- The lid of a robot's hull, which also carries the pivot of its lifting frame.
- Datum: ground level, midway between the axles; x to the rear, z up.
- Hull: top at z 300, outer faces at y ±210, x -450 to 440. M8 threads at y ±188, x -385, -270, 10, 140, 270 and 385.
- Frame pivot: a fixed 16 mm shaft across the vehicle at x -318, z 362. The frame's tube and bushes measure 409 mm over their flanges and turn between the supports.
- Load: up to 4 kN on each end of the shaft.
- Two batteries lift out upward. Together they cover 197 × 346 mm, centred on x -130.
- Power units around x 105 need a hand opening of about 170 × 270 mm.
- Both openings get screwed, gasketed covers. Rain.
- A relay box stands on the lid, on M5 screws at x 228 and 406, y ±145. It seals round a 40 mm hole for its wires at x 380, y 45.
- The hull's front wall has vent slots at z 288. The lid shelters them, out to x -476, and carries a sloping front plate on M5 screws at x -462, y ±45.
- Cable clips on M4 screws: on the pivot supports at z 352, x -60 on both and x -110 and -290 on the one at +y; on the lid at x 434.5, y ±80.
- 40 a year.

The pivot supports can be folded up from the deck itself, which saves two welded brackets and keeps both shaft holes in one part. I use 5 mm 5052. The cheeks stand at the hull's outer faces, so 410 mm remain between them and the frame's bushes have 0.5 mm of play a side.

Each shaft hole has a 0.7 mm lead-in, which leaves 4.3 mm of straight bore. The pressure is 4,000 / (16 × 4.3) = 58 MPa, well within this alloy. The cheeks run from x -420 to 30, and a relief at each end lets them fold without tearing the flat deck. A cheek half a degree out of square would take up 0.5 mm at the shaft's height, which is all the play on that side, and 0.04 mm in a bore that has 0.03 mm to spare. So the cheeks are set to 410 mm apart at the shaft after folding, and only then are the shaft holes, cut at 14 mm in the blank, bored in line to 16.03 mm. The screw holes at y ±188 beside the cheeks end 4.5 to 6.5 mm from the bend, which would pull them out of round, so they too are drilled after folding.

The battery opening is 207 × 356 mm, 5 mm clear all round. The other is 176 × 276 mm, and a 43.5 mm bridge stays between them. Five millimetres also hold six turns of an M5 thread, so the covers screw straight into the deck without nuts.

The model, in CadQuery:

```python
"""Deck. It is bedded on the hull with sealing compound"""

import cadquery as cq

SIDES = {-1: "left", 1: "right"}
CLEAR = {4: 4.5, 5: 5.5, 6: 6.6, 8: 9, 10: 11, 12: 12.2, 16: 16.3}
LEAD_IN = 0.7  # the chamfer of shaft ends and of the holes that they enter
HULL_REAR = 440
HULL_Y = 210
HULL_TOP = 300
SIDE_T = 12
DECK_T = 5
INSIDE_Y = HULL_Y - SIDE_T
DECK_Z = HULL_TOP + DECK_T
RAIL_W = 20
DECK_SCREW_X = (-385, -270, 10, 140, 270, 385)
RAIL_Y = INSIDE_Y - RAIL_W / 2
DECK_FRONT, CHEEK_FRONT, CHEEK_REAR, CHEEK_TOP = -476, -420, 30, 396
GLACIS_SCREWS = [(-462, y) for y in (-45, 45)]
BATTERY = (197, 165, 170)
BATTERY_X = -130
BUFFER_T = 5
BAY_HALF = BATTERY[0] / 2 + BUFFER_T
SERVICE_X = 105
HATCH_OPENING = (2 * BAY_HALF, 2 * (INSIDE_Y - RAIL_W))
SERVICE_OPENING = (176, 276)
HATCH_SCREWS = [(x, y) for x in (-117, 117) for y in (-RAIL_Y, -63, 63, RAIL_Y)] + [(0, s * RAIL_Y) for s in SIDES]
SERVICE_SCREWS = [(x, y) for x in (-100, 100) for y in (-150, -50, 50, 150)] + [(0, y) for y in (-150, 150)]
PIVOT = (-318, 362)
SHAFT_D = 16
PIVOT_HOLE = SHAFT_D + 0.03
BOX_SCREWS = [(x, y) for x in (228, 406) for y in (-145, 145)]
CABLE_HOLE, CABLE_HOLE_D = (380, 45), 40
CLIP_Z = 352
CLIPS = [(-1, -1, -60), (1, -1, -60), (1, 1, -110), (1, 1, -290)]  # cheek, its outer (1) or inner face, x
DECK_CLIPS = [(HULL_REAR - 5.5, y) for y in (80, -80)]
BEND_R = 8

COVER_SCREWS = [(BATTERY_X + x, y) for x, y in HATCH_SCREWS] + [(SERVICE_X + x, y) for x, y in SERVICE_SCREWS]

cheek = (
    cq.Workplane("XZ")
    .polyline([(CHEEK_FRONT, HULL_TOP), (CHEEK_REAR, HULL_TOP), (CHEEK_REAR, 330), (-70, CHEEK_TOP), (-326, CHEEK_TOP), (CHEEK_FRONT, 316)])
    .close()
    .extrude(HULL_Y, both=True)
)
cheek = cheek.edges("|Y and >Z").edges(">X").fillet(30)
cheek = cheek.edges("|Y and >Z").edges("<X").fillet(20)

# the folded sheet, cut to the outline of the cheeks
inner_y = HULL_Y - DECK_T
folded = (
    cq.Workplane("YZ")
    .polyline([(-HULL_Y, CHEEK_TOP), (-HULL_Y, HULL_TOP), (HULL_Y, HULL_TOP), (HULL_Y, CHEEK_TOP),
               (inner_y, CHEEK_TOP), (inner_y, DECK_Z), (-inner_y, DECK_Z), (-inner_y, CHEEK_TOP)])
    .close()
    .extrude(-DECK_FRONT, both=True)
)
folded = folded.edges("|X").edges(">>Z[1]").fillet(BEND_R)
folded = folded.edges("|X and <Z").fillet(BEND_R + DECK_T)

relief = HULL_Y - 16  # each cheek ends in a bend relief
half = [(DECK_FRONT, HULL_Y), (CHEEK_FRONT - 6, HULL_Y), (CHEEK_FRONT - 6, relief), (CHEEK_REAR + 6, relief),
        (CHEEK_REAR + 6, HULL_Y), (HULL_REAR, HULL_Y)]
plate = (
    cq.Workplane("XY", origin=(0, 0, HULL_TOP))
    .polyline(half + [(x, -y) for x, y in reversed(half)])
    .close()
    .extrude(DECK_T)
)
plate = plate.edges("|Z and <X").fillet(10)
plate = plate.edges("|Z and >X").fillet(5)

hatch_opening = (
    cq.Workplane("XY", origin=(BATTERY_X, 0, HULL_TOP)).rect(*HATCH_OPENING).extrude(DECK_T).edges("|Z").fillet(4)
)
service_opening = (
    cq.Workplane("XY", origin=(SERVICE_X, 0, HULL_TOP)).rect(*SERVICE_OPENING).extrude(DECK_T).edges("|Z").fillet(6)
)
deck = folded.intersect(cheek).union(plate).cut(hatch_opening).cut(service_opening)

# holes in the deck
deck = (
    deck.copyWorkplane(cq.Workplane("XY", origin=(0, 0, DECK_Z)))
    .pushPoints([(x, s * RAIL_Y) for x in DECK_SCREW_X for s in SIDES])
    .hole(CLEAR[8], DECK_T)
    .pushPoints(COVER_SCREWS + GLACIS_SCREWS + BOX_SCREWS)
    .hole(5, DECK_T)
    .pushPoints([CABLE_HOLE])
    .hole(CABLE_HOLE_D, DECK_T)
    .pushPoints(DECK_CLIPS)
    .hole(4, DECK_T)
)

# holes in the left cheek
deck = (
    deck.copyWorkplane(cq.Workplane("XZ", origin=(0, -HULL_Y, 0)))
    .pushPoints([PIVOT])
    .cskHole(PIVOT_HOLE, PIVOT_HOLE + 2 * LEAD_IN, 90, DECK_T)
    .pushPoints([(x, CLIP_Z) for s, _, x in CLIPS if s < 0])
    .hole(4, DECK_T)
)

# holes in the right cheek
deck = (
    deck.copyWorkplane(cq.Workplane("ZX", origin=(0, HULL_Y, 0)))
    .pushPoints([(PIVOT[1], PIVOT[0])])
    .cskHole(PIVOT_HOLE, PIVOT_HOLE + 2 * LEAD_IN, 90, DECK_T)
    .pushPoints([(CLIP_Z, x) for s, _, x in CLIPS if s > 0])
    .hole(4, DECK_T)
)

result = deck
```
